Design the spring between bolt sleeve and bushing in a driveshaft flex disc. It should move softly for at least 0.5 mm either way along x, then firm up and carry 7.7 kN without steel touching steel.

Datum: bushing centre, z along its axis. The bushing is 34.8 mm outside, 30.4 mm inside and 25 mm long, with 0.8 mm chamfers. The sleeve's axis is at x = -2.5 mm. It is 20 mm across, flaring to a 22 mm collar at z = 13.5. A steel crescent on the +x side, 23 mm long and held by a pin at each end, leaves 2.7 mm to steel both ways.

The sleeve carries washers reaching x = 12.5 mm, with undersides at z = 14.5 and -16. It must float 0.75 mm either way along z. Rings with a 34.7 mm bore must pass over both ends, and a flange lies at z = 16.5. Range is -40 to 90 C; cover the bushing's ends.

Soft then firm calls for a gap that closes. I mould natural rubber of 70 Shore A between the three steel pieces and core a curved void, 0.8 mm wide, on each side of the sleeve along x. Until one shuts, only two webs, about 5 mm thick, work in shear. Then 1.1 mm of lining on the sleeve and 0.8 mm on the wall carry the load.

The inner lining is set by the mould: the cores pull along the axis and pass the 22 mm collar with 0.1 mm to spare. The voids end in 1.8 mm rounds against tearing.

The end faces, at z = 13.5 and -14, cover the bushing and leave the washers 1 mm and 2 mm of float. On the +x side a 3 mm thick rib rises to z = 16 and -18, 1.5 mm from the washers. The flange can touch it after 0.5 mm of float; the rubber must then give.

The model, in build123d:

```python
"""Cushion. Moulded between bushing, backing and sleeve, and bonded to them."""

from build123d import *

OFFSET = 2.5  # the sleeve lies toward -x of the bushing's centre, away from the ribs
BUSH_D = 34.8
BUSH_BORE = 30.4
BUSH_L = 25
BUSH_CHAMFER = 0.8
BACKING_L = 23
BACKING_ANGLE = 150
BACKING_R = 0.6
PIN_TIP_D = 1.2  # a pin of each mould half holds it
PIN_ROOT_D = 2.4
PIN_L = 4
PIN_DEPTH = 1
RIM_D = 34
RIB_W = 3
RIB_R = 0.4
RIB_ANGLE = 132
LOW_RIB_END = 16  # just behind the washer's face; it gives if the flange floats onto it
HIGH_RIB_END = -18
STEP_H = 0.5  # at both ends of the high rib
STEP_ANGLE = 18
NICK_ANGLE = 38
NICK_DEPTH = 0.3
LINING = 1.1  # on the sleeve: the voids' cores just pass its collar
VOID_W = 0.8  # one before and one behind the sleeve, lined with rubber; two webs in shear lie between
VOID_ANGLE = 120
VOID_END_D = 1.8
WASHER_T = 2
WASHER_BORE = 18.1
BORE = 12.2  # for an ISO 4014 M12 bolt
BORE_CHAMFER = 0.8  # at the flush end: clears the fillet under that bolt's head, 13.7 across at most
SPIGOT_D = 17.95  # for the flange's 18 H8 counterbore
SPIGOT_H = 3.5
SPIGOT_END = 20
SLEEVE_L = 38.5
SLEEVE_D = 20
COLLAR_D = 22  # behind the spigot's washer
COLLAR_H = 1
SEAT_D = WASHER_BORE + 0.1  # press fit; a fine knurl on it takes up the punched bore's scatter
KNURL_RISE = 0.15  # over its crests the seat is up to so much larger, and never smaller
KNURL_D = SEAT_D + KNURL_RISE  # the moulds' pockets pass it
SEAT_SETBACK = 0.3  # the seat ends below the washer's face, clear of the flange
SHOULDER_R = 0.2
FLUSH_H = 0.5  # the bolt's head or nut bears on the sleeve itself
SLEEVE_CHAMFER = 0.5
FLUSH_END = SPIGOT_END - SLEEVE_L
SPIGOT_SHOULDER = SPIGOT_END - SPIGOT_H - WASHER_T
FLUSH_SHOULDER = FLUSH_END + FLUSH_H + WASHER_T
SPIGOT_ROOT = SPIGOT_END - SPIGOT_H - SEAT_SETBACK
FLOAT_IN = 1
FLOAT_OUT = 2
SPIGOT_FACE = SPIGOT_SHOULDER - FLOAT_IN
FLUSH_FACE = FLUSH_SHOULDER + FLOAT_OUT


def make_bushing():
    with BuildPart() as bushing:
        with BuildSketch():
            Circle(BUSH_D / 2)
            Circle(BUSH_BORE / 2, mode=Mode.SUBTRACT)
        extrude(amount=BUSH_L / 2, both=True)
        chamfer(bushing.edges().filter_by(GeomType.CIRCLE), BUSH_CHAMFER)
    return bushing.part


def mould_pins():
    """The two pins that hold the backing against the bushing's wall while the cushion is moulded."""
    with BuildPart() as pins:
        with Locations((BUSH_BORE / 2 - OFFSET, 0, (BACKING_L + PIN_L) / 2 - PIN_DEPTH)):
            Cone(PIN_TIP_D / 2, PIN_ROOT_D / 2, PIN_L)
        mirror(about=Plane.XY)
    return pins.part


def make_backing():
    """It lies on the +x side of the bushing's bore."""
    pins = mould_pins()
    with BuildPart() as backing:
        with BuildSketch(Plane.XZ.rotated((0, 0, -BACKING_ANGLE / 2))):
            Rectangle(BUSH_BORE / 2, BACKING_L, align=(Align.MIN, Align.CENTER))
        revolve(revolution_arc=BACKING_ANGLE)
        with Locations((-2 * OFFSET, 0)):  # its hollow mirrors the bore about the sleeve
            Hole(BUSH_BORE / 2)
        fillet([edge for edge in backing.edges().filter_by(Axis.Z) if abs(edge.center().Y) > OFFSET], BACKING_R)
        add(pins, mode=Mode.SUBTRACT)
    return backing.part


def make_sleeve(seat_d=SEAT_D):
    """The spigot points up."""
    collar = SPIGOT_SHOULDER - COLLAR_H
    with BuildPart() as sleeve:
        with BuildSketch(Plane.XZ) as section:
            Polygon((BORE / 2, FLUSH_END), (seat_d / 2, FLUSH_END), (seat_d / 2, FLUSH_SHOULDER),
                    (SLEEVE_D / 2, FLUSH_SHOULDER), (SLEEVE_D / 2, collar - (COLLAR_D - SLEEVE_D) / 2),
                    (COLLAR_D / 2, collar), (COLLAR_D / 2, SPIGOT_SHOULDER), (seat_d / 2, SPIGOT_SHOULDER),
                    (seat_d / 2, SPIGOT_ROOT), (SPIGOT_D / 2, SPIGOT_ROOT),
                    (SPIGOT_D / 2, SPIGOT_END), (BORE / 2, SPIGOT_END), align=None)
            chamfer(section.vertices().group_by(Axis.Y)[-1], SLEEVE_CHAMFER)
            for corner, size in enumerate((BORE_CHAMFER, SLEEVE_CHAMFER)):  # the flush end, inside and outside
                chamfer(section.vertices().group_by(Axis.Y)[0].sort_by(Axis.X)[corner], size)
            shoulders = section.vertices().filter_by_position(Axis.Y, FLUSH_SHOULDER, SPIGOT_SHOULDER)
            fillet(shoulders.group_by(Axis.X)[0], SHOULDER_R)
        revolve()
    return sleeve.part


def cushion_inserts():
    """What stands in the cushion's mould."""
    return [make_bushing(), make_backing(), Pos(-OFFSET, 0) * make_sleeve(KNURL_D)]


def cushion_outside():
    """The cushion's faces and ribs. The ribs face +x, the low one up."""
    half = RIB_ANGLE / 2
    with BuildPart() as cushion:
        with BuildSketch(Plane.XY.offset(FLUSH_FACE)):
            Circle(RIM_D / 2)
            with Locations((-OFFSET, 0)):
                Circle(SLEEVE_D / 2, mode=Mode.SUBTRACT)
        extrude(amount=SPIGOT_FACE - FLUSH_FACE)
        # The ribs, then the high one's two steps
        for start, arc, step in ((-half, RIB_ANGLE, 0), (-half, STEP_ANGLE, STEP_H), (half - STEP_ANGLE, STEP_ANGLE, STEP_H)):
            with BuildSketch(Plane.XZ.rotated((0, 0, start))), Locations((RIM_D / 2, LOW_RIB_END)):
                Rectangle(RIB_W, LOW_RIB_END - HIGH_RIB_END + step, align=Align.MAX)
            revolve(revolution_arc=arc)
        arcs = cushion.edges().filter_by(GeomType.CIRCLE).group_by(Axis.Z)
        fillet(arcs[0] + arcs[1] + arcs[-1], RIB_R)  # steps, high rib, low rib
        # Two mould lines cross each rib
        for angle in (-NICK_ANGLE, NICK_ANGLE):
            with BuildSketch(Plane.YZ.rotated((0, 0, angle))), Locations((0, LOW_RIB_END), (0, HIGH_RIB_END)):
                RegularPolygon(NICK_DEPTH, 4)
            extrude(amount=RIM_D, mode=Mode.SUBTRACT)
    return cushion.part


outside, inserts, pins = cushion_outside(), cushion_inserts(), mould_pins()
void_path = CenterArc((0, 0), (SLEEVE_D + VOID_W) / 2 + LINING, -VOID_ANGLE / 2, VOID_ANGLE)
with BuildPart() as cushion:
    add(outside)
    # Two voids, whose round ends keep the webs from tearing
    with BuildSketch(Pos(-OFFSET, 0, FLUSH_FACE)), PolarLocations(0, 2):
        SlotArc(void_path, VOID_W)
        with PolarLocations((SLEEVE_D + VOID_END_D) / 2 + LINING, 2, -VOID_ANGLE / 2, VOID_ANGLE, endpoint=True):
            Circle(VOID_END_D / 2)
    extrude(amount=SPIGOT_FACE - FLUSH_FACE, mode=Mode.SUBTRACT)
    add([*inserts, pins], mode=Mode.SUBTRACT)

result = cushion.part
```
